Needed: the socket through which a drone's HDPE spray tank feeds its strainer, 200 a year. It sits in a 30 mm hole in the tank's upright rear wall, 5 mm thick. The strainer pushes in from outside with a spigot of 23.8 mm diameter, sealed by a 20 × 2.5 mm O-ring that needs a 24 mm bore; the ring must end up 8 mm inside the mouth. When the tank is lowered into the airframe, this wall passes a beam only 7 mm away. The liquid is pesticide or fertiliser under less than a metre of head, and the joint to the tank has to be permanently tight.

Because just 7 mm is free outside, the socket goes inwards. Only a 4 mm flange stands proud, which leaves 3 mm to the beam as the tank comes down.

I turn it from HDPE so that it can be spin-welded to the wall; turning also gives the round, smooth bore that an O-ring wants. The flange is 38 mm across and overlaps the 30 mm hole by 4 mm all round, as the weld face. Behind it a 29.6 mm barrel centres the part in the hole.

The whole is 18 mm long. With the O-ring 8 mm from the mouth, that leaves 10 mm of bore beyond it, so the ring can't run off the end if the strainer sits a little deep. The 24 mm bore leaves a 2.8 mm barrel wall, enough for such a small head. A slim 2.5 mm long taper at the mouth squeezes the ring in without cutting it.

The model, in build123d:

```python
"""Outlet boss."""

from functools import cache
from build123d import *

OUTLET_D = 38
OUTLET_FLANGE = 4
OUTLET_HOLE = 30
OUTLET_L = 18
OUTLET_BORE = 24


def outline(points, plane=Plane.XY):
    """A face through (x, y) or (x, y, corner radius)."""
    with BuildSketch() as sketch:
        make_face(Wire.make_polygon([p[:2] for p in points]).edges())
        for x, y, radius in (p for p in points if len(p) == 3):
            fillet(sketch.vertices().sort_by_distance((x, y, 0))[0], radius)
    face = sketch.sketch.face()
    return plane * (face if face.normal_at().Z > 0 else -face)


def turned(points, mode=Mode.ADD):
    """A body of revolution about z through (radius, z)."""
    revolve(outline(points, Plane.XZ), Axis.Z, mode=mode)


def outlet_profiles():
    """Outside from the inner end, and bore from the mouth; z = 0 lies on the wall."""
    spigot, bore, end = OUTLET_HOLE / 2 - 0.2, OUTLET_BORE / 2, OUTLET_FLANGE - OUTLET_L
    return [(spigot, end), (spigot, 0), (OUTLET_D / 2, 0), (OUTLET_D / 2, OUTLET_FLANGE)], [(bore + 0.8, OUTLET_FLANGE), (bore, OUTLET_FLANGE - 2.5), (bore, end)]


@cache
def make_outlet_boss():
    """The socket for the strainer's spigot. It lies inside the tank, which must pass down through the frame."""
    outside, bore = outlet_profiles()
    with BuildPart() as boss:
        turned([*outside, *bore])
    return boss.part


result = make_outlet_boss()
```
